- Service cover at the foot of a robot's cast leg. It hides the shoulder motor, brake and belt, and carries a signal lamp's lens.
- Measure from the shoulder axis: y along it, z up the leg (mm).
- Cast edge at y 311.8; the opening's top at z 166. The foot is a round hub of radius 91.5 that runs up into a leg 155 wide.
- The leg's outer face above the opening is at y 340 in the middle and falls by 1.2° to each side, and the cover continues it.
- Six M4 tapped posts, faces at y 313: x ±68 at z 151, ±75 at z 54, ±60 at z -55.
- The motor, 80 square and centred at z 107, ends at y 335.5.
- The lens is an arc 8 thick (y 313 to 321), radius 86 to 93, reaching 32° to each side of straight down.
- 400 per year, indoors, removed for service.

The face must be level with the leg at y 340, and the motor ends at 335.5. A 2.5 mm wall fits between them with 2 mm to spare, and ribs across the motor would not. The cover's face is flat, so beside the rounded edges, 54 mm from the middle, it stands 1.1 mm proud of the leg. There it does not continue the leg, as it should: the cover's face must also fall by 1.2° from the middle to each side. That takes 0.8 of the 2 mm at the motor's sides, 40 mm out, and leaves 1.2.

The outline is a keyhole: a circle of radius 91 at the hub, with hollow flanks that run up to the leg's width. The outer edge is rounded by 23 mm. The sides draw in by 0.8 mm over the depth, so the part leaves its mould. PC-ABS V0, injection moulded, gives this shape with its screw pockets in one piece.

Six 12 mm pockets let the M4 heads bear near the seam. They open through the rim, because the posts stand close to it. A notch in the lower rim takes the lens, which is glued in. The top end leans 3%, so its gap to the casting grows as the cover is drawn off.

The part in FreeCAD (millimetres):

```python
"""Lower cover. The crank is the cast leg; the shoulder axis lies along y at z = -J2_DROP."""

import math
import FreeCAD as App
import Part
from FreeCAD import Vector

J2_DROP = 802
COVER_WALL = 2.5
DRAFT = 1.2  # unmachined faces lean from the parting
LEAN = math.tan(math.radians(DRAFT))
COVER_CLEAR = 4.8
CRANK_OUT = 340
HUB_R = 91.5
CRANK_WAIST, WAIST_Z = 77, -610
LOWER_SEAM = 313
LOWER_TOP = -637
LENS_T = 8
LENS_HALF = 30


def polar(r, degrees):
    return r * math.cos(math.radians(degrees)), r * math.sin(math.radians(degrees))


def spot(a, b, out=0):
    """A place on the seam that looks toward +Y; its x points out degrees from x toward z."""
    turn = App.Rotation(Vector(1, 0, 0), -90) * App.Rotation(Vector(0, 0, 1), -out)
    return App.Placement(Vector(a, LOWER_SEAM, b), turn)


def pairs(places):
    """Spots at (a, b, out) and at their mirror images."""
    return [spot(s * a, b, out if s > 0 else 180 - out) for a, b, out in places for s in (1, -1)]


def pillow(foot, crown, corner):
    """A drafted solid between two outlines, rounded along the second."""
    solid = Part.makeLoft([foot, crown], True, True)
    level = crown.Vertexes[0].Y
    return solid.makeFillet(corner, [e for e in solid.Edges if abs(e.CenterOfMass.y - level) < 0.01])


POCKET_D, POCKET_DEEP, BOSS_WALL = 12, 110, 1.8


def slot(r, z):
    """The outline of a pocket: round about the origin, and straight toward x."""
    start, end = Vector(0, r, z), Vector(0, -r, z)
    back = Vector(-r, 0, z)
    x, y = polar(r, 45)
    return Part.Wire([
        Part.Arc(start, Vector(-x, y, z), back).toShape(),
        Part.Arc(back, Vector(-x, -y, z), end).toShape(),
        Part.makeLine(end, Vector(40, -r, z)),
        Part.makeLine(Vector(40, -r, z), Vector(40, r, z)),
        Part.makeLine(Vector(40, r, z), start),
    ])


def pocket(place, d, z0):
    """A drafted pocket from height z0 upward, open toward the spot's x."""
    grow = POCKET_DEEP * LEAN
    solid = Part.makeLoft([slot(d / 2, z0), slot(d / 2 + grow, z0 + POCKET_DEEP)], True, True)
    return solid.transformed(place.toMatrix())


def cover_outside(skin, spots):
    pockets = [pocket(s, POCKET_D, COVER_WALL) for s in spots]
    holes = [Part.makeCylinder(COVER_CLEAR / 2, COVER_WALL + 1, s.Base, Vector(0, 1, 0)) for s in spots]
    return skin.cut(pockets).cut(holes)


def cover_inside(room, spots):
    bosses = [pocket(s, POCKET_D + 2 * BOSS_WALL, 0) for s in spots]
    return room.cut(bosses)


def keyhole(y, inset):
    """The outline of the crank's foot: the hub's circle, and flanks that run up into the waist."""
    r, waist, top = HUB_R - 0.5 - inset, CRANK_WAIST - inset, WAIST_Z + J2_DROP
    flank = (waist ** 2 + top ** 2 - r ** 2) / (2 * (r - waist))
    turn = math.degrees(math.atan2(top, waist + flank))
    at = lambda x, z: Vector(x, y, z - J2_DROP)
    x, z = polar(r, turn)
    mx, mz = polar(flank, turn / 2)
    return Part.Wire([
        Part.Arc(at(-x, z), at(0, -r), at(x, z)).toShape(),
        Part.Arc(at(x, z), at(waist + flank - mx, top - mz), at(waist, top)).toShape(),
        Part.makeLine(at(waist, top), at(waist, top + 60)),
        Part.makeLine(at(waist, top + 60), at(-waist, top + 60)),
        Part.makeLine(at(-waist, top + 60), at(-waist, top)),
        Part.Arc(at(-waist, top), at(mx - waist - flank, top - mz), at(-x, z)).toShape(),
    ])


LOWER_SPOTS = pairs([(68, -651, 0), (75, -748, 0), (60, -857, -42)])
SHUT = 0.03


def lower_region():
    corners = [(LOWER_SEAM, -980), (LOWER_SEAM, LOWER_TOP), (LOWER_SEAM + 100, LOWER_TOP + 100 * SHUT), (LOWER_SEAM + 100, -980)]
    points = [Vector(-150, y, z) for y, z in corners]
    return Part.Face(Part.makePolygon(points + points[:1])).extrude(Vector(300, 0, 0))


def lens_notch(gap):
    def sector(y, g):
        z, x = polar(140, LENS_HALF + 9 + g)
        tip = Vector(0, y, -J2_DROP - 40)
        return Part.makePolygon([tip, Vector(x, y, -J2_DROP - z), Vector(-x, y, -J2_DROP - z), tip])

    return Part.makeLoft([sector(LOWER_SEAM - 1, 0.1 + gap), sector(LOWER_SEAM + LENS_T, gap - 0.1)], True, True)


def lower_cover():
    shape = lambda inset: pillow(keyhole(LOWER_SEAM - 3, inset), keyhole(CRANK_OUT - inset, inset + 0.8), 23 - inset)
    outside = cover_outside(shape(0), LOWER_SPOTS)
    inside = cover_inside(shape(COVER_WALL), LOWER_SPOTS)
    region = lower_region().cut(lens_notch(0.3))
    return outside.cut(inside).common(region)


result = lower_cover()
Part.show(result)
```
